The wooden grip of a hand crank must spin freely in the palm. This is the pin it spins on. Datum: the outer face of the crank's eye.

- The eye is cast aluminium, 16 mm across and 12 mm deep, and is bored to suit. The pin must stay fast in it and stop at its face.
- The grip is 101 mm long and 22.4 mm across at its waist. Leave at least 5 mm of wood all round, with 0.5 mm of running play in the bore.
- At the outer end the grip has a recess 2.5 mm deep, in which an M6 × 12 screw with a 12 mm washer, 1.6 mm thick, keeps it on.
- The grip needs a little end play.
- Load: 150 N across the pin at mid-grip, 51 mm out.
- Wet hands and a wet cloth. 1,500 a year.

Wet hands call for stainless steel, and 303 turns well from bright bar.

The worst place is where the pin enters the eye. There 150 N at 51 mm makes 7.65 N m. A 7 mm seat would see 227 MPa, close to what 303 yields at; a 9 mm seat sees 107 MPa. The seat is 9.06 mm across and 12 mm long, for a press into a 9 mm hole.

The running part is 10 mm across. That makes the shoulder that stops at the eye's face, and with a 10.5 mm bore the grip keeps almost 6 mm of wood at its waist.

Its length is 99.3 mm: the 98.5 mm of grip up to the recess, plus 0.8 mm of end play. The end is tapped M6, 14 mm deep, so the screw clamps its washer to the pin and not to the wood.

The model, in CadQuery:

```python
"""Spindle. The shoulder is z = 0; the knurled seat that is pressed into the crank points to +z."""

import cadquery as cq

KNURL_TIGHT = 0.06
CRANK_EYE_L = 12
GRIP_L = 101
GRIP_PLAY = 0.4
GRIP_SINK = 2.5
SPINDLE_D = 10
SPINDLE_SEAT_D = 9
SPINDLE_TAP_L = 14
SPINDLE_L = GRIP_L - GRIP_SINK + 2 * GRIP_PLAY

seat = (
    cq.Workplane("XY")
    .circle((SPINDLE_SEAT_D + KNURL_TIGHT) / 2)
    .extrude(CRANK_EYE_L)
    .faces(">Z")
    .edges()
    .chamfer(0.5)
)
spindle = cq.Workplane("XY").circle(SPINDLE_D / 2).extrude(-SPINDLE_L).union(seat)

bottom = cq.Workplane("XY", origin=(0, 0, -SPINDLE_L))
spindle = spindle.cut(bottom.circle(6 / 2).extrude(SPINDLE_TAP_L))
spindle = spindle.cut(bottom.circle(5 / 2).extrude(SPINDLE_TAP_L + 4))

result = spindle
```
